The nose of a floor-cleaning robot rests on one small roller in a swivelling fork, whose fixed steel pin, 3 mm thick, lies 10 mm above the floor and 5 mm behind the swivel's axis. At the pin the fork's cheeks are 12.6 mm apart, and its roof is 11.5 mm above the pin's axis. The roller usually carries 4 N at 0.27 m/s, but the robot's full 21 N if it is set down nose first; it meets hair and grit, and must swivel easily on wood and rugs; we need 100,000 a year.

The pin's height gives a diameter of 20 mm, and the roof leaves 1.5 mm above it. At 12 mm wide, the roller has 0.3 mm of play beside each cheek.

A flat tread would scrub when the fork swivels. I crown it: the edges lie 0.9 mm lower than the middle, so on a hard floor it touches on a narrow band, and on a rug the full width helps to carry it.

Nylon runs on a steel pin without a bush. Even 21 N press on it with only 21 / (3 x 12) = 0.6 MPa. The bore is 3.2 mm, loose enough to turn when some dust gets in.

A solid roller would sink as it cools and lose its shape. So the rim and a full-width hub are joined by a 2 mm web in the middle. Both sides are alike, and the mould parts at the crown, which is also where the roller has to be trimmed clean.

The part in build123d (millimetres):

```python
"""Caster roller. The origin is its centre, and the pin's axis, level in the robot, is z here."""

from build123d import *

ROLLER_D = 20
ROLLER_W = 12
ROLLER_PIN = 3

r, half = ROLLER_D / 2, ROLLER_W / 2
with BuildPart() as roller:
    with BuildSketch(Plane.XZ):
        with BuildLine():
            ThreePointArc((r - 0.9, -half + 0.4), (r, 0), (r - 0.9, half - 0.4))
            side = [(r - 2.4, half - 0.4), (r - 2.6, 1), (3.5, 1), (3.4, half), (ROLLER_PIN / 2 + 0.4, half), (ROLLER_PIN / 2 + 0.1, half - 0.3)]
            Polyline((r - 0.9, half - 0.4), *side, *[(x, -z) for x, z in side[::-1]], (r - 0.9, -half + 0.4))
        make_face()
    revolve(axis=Axis.Z)

result = roller.part
```
